A slide stainer's acrylic lid weighs 73 N and would crack if its hinges and gas springs pulled on it at single points. This part lies under the lid's rear edge and spreads their loads.

From the hinge axis and the lid's middle: the lid's underside is 9 mm below. Three hinges, at the middle and 400 to each side, each have two M4 screws 32 apart and 21 in front of the axis. The gas springs' balls sit 498 to each side, 53.5 in front and 63 below; each is on an M6 stud with 9 mm from seat to ball centre and takes 124 N, nearly upright. The lid's cheeks leave 514 to each side.

An inductive sensor with 4 mm range faces forward, 474 to the right, 7.5 in front and 69 below. It must release within 2 degrees of opening. Build rate: 200 a year.

The loads enter at three hinges and two studs, so one continuous piece should join them. I fold it from 2 mm DC01, laser-cut and powder-coated. A flat top lies against the acrylic, with clinch nuts for the hinge screws, which clamp the lid between hinge and steel.

A 16 mm flange along the rear stiffens the top. At each end a flange 48 mm wide hangs down 66 mm to take the stud. The spring pushes about 10 mm off the sheet's middle: 124 x 10 = 1240 N mm. Beside the 8.7 mm nut hole, this gives about 47 N/mm², which the steel bears easily.

The rear flange has a 20 mm wide tongue reaching down to the sensor, 2 mm from its face. Two degrees of opening move it 69 x 0.035 = 2.4 mm further, to 4.4 mm, just beyond the sensor's 4 mm range. Its tolerance and hysteresis could use up that margin, so the release angle is to be tested.

The model, in OpenSCAD:

```openscad
// Hood rail. Spreads the loads of hinges and gas springs over the acrylic.
// The origin lies on the floor, under the middle of the stainer's front face;
// y runs to the rear, z up. The hinge axis is at y = 565.5, z = 586.

$fn = 96;

SIDES = [-1, 1];
HALF = 525;
TOP = 582;
PANEL = 12;
WALL_Y = 566;
STEEL = 2;  // sheet thickness; each bend has an inner radius of one thickness
FRAME_X = HALF - PANEL - STEEL;  // inner face of the side frames
HOOD_T = 5;
HINGE_Y = WALL_Y - 0.5;
HINGE_X = [-400, 0, 400];
STRUT_TOP = [512, 523];
FLAG_AT = [474, 517];
CLINCH_4 = 5.4;  // shanks of the clinch nuts
CLINCH_6 = 8.7;

top = TOP - HOOD_T;
outer = FRAME_X - 4 + STEEL;
rear = WALL_Y - 10;
front = 500;
eps = 0.01;
lap = 1;  // overlap of joined sheets

function arc(c, r, from, to, n = 24) =
    [for (i = [0:n]) let (a = from + (to - from) * i / n) c + r * [cos(a), sin(a)]];

// A square bend and its leg. The outer corner runs from the origin along z;
// the sheet lies toward -x, the leg stands long toward -y.
module flange(length, long, t = STEEL, r = STEEL) {
    c = [-r - t, -r - t];
    linear_extrude(length)
        polygon(concat(
            [[-r - t - lap, 0]],
            arc(c, r + t, 90, 0),
            [[0, -long], [-t, -long]],
            arc(c, r, 0, 90),
            [[-r - t - lap, -t]]
        ));
}

module side_flange() {
    difference() {
        translate([outer, front + 48, top])
            rotate([90, 0, 0])
                flange(48, top - STRUT_TOP[1] + 12);
        translate([outer - STEEL / 2, STRUT_TOP[0], STRUT_TOP[1]])
            rotate([0, 90, 0])
                cylinder(d = CLINCH_6, h = STEEL + 2 * eps, center = true);
    }
}

module nut_seats() {
    for (x = HINGE_X, s = SIDES)
        translate([x + s * 16, HINGE_Y - 21, top - STEEL - eps])
            cylinder(d = CLINCH_4, h = STEEL + 2 * eps);
}

difference() {
    union() {
        translate([-(outer - 2 * STEEL), front, top - STEEL])
            cube([2 * (outer - 2 * STEEL), rear - 2 * STEEL - front, STEEL]);
        translate([-498, rear, top])
            rotate([90, 0, 90])
                flange(996, 16);
        // leaves the hood sensor within 2 degrees
        translate([FLAG_AT[0] - 10, rear - STEEL, FLAG_AT[1] - 8])
            cube([20, STEEL, top - 16 - (FLAG_AT[1] - 8) + lap]);
        side_flange();
        mirror([1, 0, 0]) side_flange();
    }
    nut_seats();
}
```
